Two people carry our laboratory bath, one at the front and one at the rear, each by a single grip. Filled, it weighs 295 N, so a grip takes 148 N upward, at worst all at its middle.

The grip stands on an upright, painted steel panel that has two 5.5 mm holes at 121 mm centres on a level line. A steel plate backs the panel there. Together they are 2.7 mm thick, and both holes can be reached from inside before the cabinet is closed.

Four bare fingers must fit behind the grip. It may stand out from the panel by no more than 40 mm, since bench depth is short. Expect wet hands, water, glycol, silicone oil and wiping with ethanol. With two on each bath, we need 4,000 a year.

A bar on two legs, milled in one piece from 6063-T6 and anodised, gives the grip and its threads without a joint.

The bar is 9 mm high and 7 mm thick, with the larger size upright, along the load. With 148 N at the middle of 121 mm the moment is 148 × 121 / 4 = 4.5 N m. Over a section modulus of 92.4 mm³ that is 48 MPa, modest for this alloy.

The opening is 110 mm long, enough for four fingers side by side. A large man's finger is about 20 mm thick at the middle knuckle, and a hand needs some 30 mm. A handle that stood out only 22 mm would leave a depth of 15 mm, and only wet fingertips would hold the load. This one stands out 38 mm, which gives a depth of 31 mm within the 40 mm allowed. That grip must be tried before the handle is made. The load acts 34.5 mm from the panel and pulls each screw with 148 × 34.5 / 2 / 4 = 640 N, which an M5 bears easily.

Each leg is 11 × 9 mm, which leaves 2 mm of metal above and below an M5 thread. The threads are 11 mm deep in 14 mm holes. An M5 × 12 screw from inside passes 2.7 mm of steel and enters by 9.3 mm, so it doesn't run out of thread.

The inner corners have a 6 mm radius, which a milling cutter can leave. The edges are broken by 0.5 mm for the hand.

The model, in build123d:

```python
"""Handle. It stands on y = 0 and reaches toward +y."""

from build123d import *

HANDLE_L = 132
HANDLE_OUT = 38  # leaves 31 behind the bar for a hand
HANDLE_H = 9
HANDLE_BAR = 7
HANDLE_LEG = 11
HANDLE_R = 6
HANDLE_XS, HANDLE_THREAD, EDGE_BREAK = (-(HANDLE_L - HANDLE_LEG) / 2, (HANDLE_L - HANDLE_LEG) / 2), 11, 0.5
CUT = Mode.SUBTRACT


def facing(x, y, z, way):
    """A place whose z points along way."""
    turn = {"+x": (0, 90, 0), "-x": (0, -90, 0), "+y": (-90, 0, 0), "-y": (90, 0, 0), "+z": (0, 0, 0), "-z": (180, 0, 0)}
    return Location((x, y, z), turn[way])


def holes(places, d, depth):
    with Locations(*places):
        Cylinder(d / 2, 2 * depth, mode=CUT)


with BuildPart() as handle:
    with BuildSketch() as outline:
        Rectangle(HANDLE_L, HANDLE_OUT, align=(Align.CENTER, Align.MIN))
        fillet(outline.vertices().group_by(Axis.Y)[-1], HANDLE_R)
        RectangleRounded(HANDLE_L - 2 * HANDLE_LEG, 2 * (HANDLE_OUT - HANDLE_BAR), HANDLE_R, mode=CUT)
    extrude(amount=HANDLE_H / 2, both=True)
    chamfer(handle.edges().group_by(Axis.Z)[0] + handle.edges().group_by(Axis.Z)[-1], EDGE_BREAK)
    holes([facing(x, 0, 0, "+y") for x in HANDLE_XS], 5, HANDLE_THREAD)
    holes([facing(x, 0, 0, "+y") for x in HANDLE_XS], 4.2, HANDLE_THREAD + 3)

result = handle.part
```
